When a swinging arm reaches its limit, a bent striker of 6 mm sheet runs into a stop. The striker needs backing where it meets the arm's hub. Heights are from the striker's underside.
- The striker's upright is 110 mm wide and 66 mm high. At its foot it bends away from the hub with an outer radius of 14 mm.
- The hub's flat rear face covers only the heights from 26 to 66 mm. It has two M8 threads, 15 mm deep, 64 mm apart, at 41 mm.
- M8 x 30 screws pass through striker and backing; at least 10 mm must engage.
- The stop's force enters at the striker's foot, and twists the upright by about 500 N m about a vertical line.
- Sixty a year, in a dry hall.

The hub begins 26 mm above the striker's foot, so the twist has to climb that height through the upright. Six millimetres of sheet alone would see 3T / (b t²) = 3 x 500,000 / (110 x 36) = 380 MPa in shear, far past yield. A 12 mm plate of S355 brings this to 95 MPa even without the sheet's help.

Twelve millimetres also suits the screws: 30 - 6 - 12 leaves 12 mm in the hub's thread.

The piece is a plain rectangle, 110 x 66 mm, laser-cut to the upright's outline. Its square lower edge and the striker's round bend form a groove, and the weld there leads the force straight into the plate. Two drilled 9 mm holes match the hub's threads.

The model, in build123d:

```python
"""Striker back. Welded behind the striker's upright and into its bend; it takes a stop's force up to the hub.

It is drawn lying flat: y is the height above the striker's underside, and z runs from the upright to the hub.
"""

from build123d import *

CLEAR = {4: 4.5, 5: 5.5, 6: 6.6, 8: 9, 10: 11, 12: 13.5, 16: 17.5}
BASE_T = 20
PILLAR_L = 2500
HEAD_FLANGE_T = 15
BEARING_PLATE_T = 20
DISC_T = 10
DISC_SPACER = (22, 13, 18)  # outside, bore, length
HUB_W = 110
HUB_GAP = 80
STRIKER_H = 66
STRIKER_LIFT = 16
STRIKER_BACK_T = 12
STRIKER_SCREWS = 64
STRIKER_SCREW_Z = 15
HEAD_Z = BASE_T + PILLAR_L
BEARING_PLATE_Z = HEAD_Z + HEAD_FLANGE_T
SHOULDER_Z = BEARING_PLATE_Z + BEARING_PLATE_T
DISC_CARRIER_Z = SHOULDER_Z + DISC_SPACER[2]
DISC_TOP = DISC_CARRIER_Z + 2 * DISC_T
HUB_Z = SHOULDER_Z + HUB_GAP
STRIKER_Z = DISC_TOP + STRIKER_LIFT


def pair(span):
    return -span / 2, span / 2


STRIKER_HOLES = [(y, HUB_Z + STRIKER_SCREW_Z - STRIKER_Z) for y in pair(STRIKER_SCREWS)]


def holes(d, points, depth=None):
    with Locations(*points):
        Hole(d / 2, depth)


with BuildPart() as piece:
    Box(HUB_W, STRIKER_H, STRIKER_BACK_T, align=(Align.CENTER, Align.MIN, Align.MIN))
    holes(CLEAR[8], STRIKER_HOLES)

result = piece.part
```
